- Upright plate in a welded outrigger bracket. It passes the leg's force from two cheeks on its outer face to two decks on its inner face.
- Datum: the leg's mid-plane, and the lower deck's underside.
- Cheeks: 20 mm thick, square to the plate, centred 65 mm either side of the leg's plane, 185 mm high.
- Decks: 15 mm thick, at heights 0 to 15 and 170 to 185 mm, running past both cheeks.
- The bracket's back plate meets the inner face 117 mm behind the leg's plane, 4° out of square.
- Worst load: the whole machine on one foot, 23 kN upward, 0.70 m outside this plate.
- Wet, painted after welding.
- 600 a year.

The foot's 23 kN at 0.70 m makes 16 kNm, which the cheeks bring in as a push and a pull at the decks' heights, 170 mm apart. That is 95 kN, or 47 kN for each cheek. It crosses the plate where a 20 mm cheek edge faces a 15 mm deck edge: 47,000 / 300 = 157 MPa. S355 carries that with a factor of two. But at the lower deck it is a pull through the plate's thickness, and there ordinary S355 can tear in layers beside the welds. So the plate must be ordered as S355 with through-thickness grade Z25 to EN 10164; the decks can be cut from it too.

I make it 15 mm thick, the same plate as the decks, so they nest on one sheet. The outline is a plain rectangle, 192 × 185 mm, laser-cut. It runs from the back plate to the front cheek's outer face and ends level with the decks above and below. The 4° at the rear needs no bevel: over 15 mm it opens a gap of only 1 mm, which the weld fills.

CAD program (CadQuery, mm):

```python
"""Bracket rib. x = 0 is the leg's mid-plane, and the back plate lies toward -x. z is the height above the ground: the lower deck's underside is at z = 250."""

import math
import cadquery as cq

CHASSIS_END = 710
CHASSIS_END_T = 20
END_FOOT = 250
LEG_X = 860
LEG_SPLAY = 4
BRACKET_BACK = CHASSIS_END + CHASSIS_END_T - LEG_X
BRACKET_BACK_T = 20
BRACKET_TOP = 435
BRACKET_T = 15
BRACKET_RIB_Y = 90
CHEEK_W = 150

splay = math.radians(LEG_SPLAY)
back = (BRACKET_BACK + BRACKET_BACK_T - BRACKET_RIB_Y * math.sin(splay)) / math.cos(splay)
rib = cq.Workplane("XY", origin=(back, 0, END_FOOT)).box(
    CHEEK_W / 2 - back, BRACKET_T, BRACKET_TOP - END_FOOT, centered=(False, True, False)
)

result = rib
```
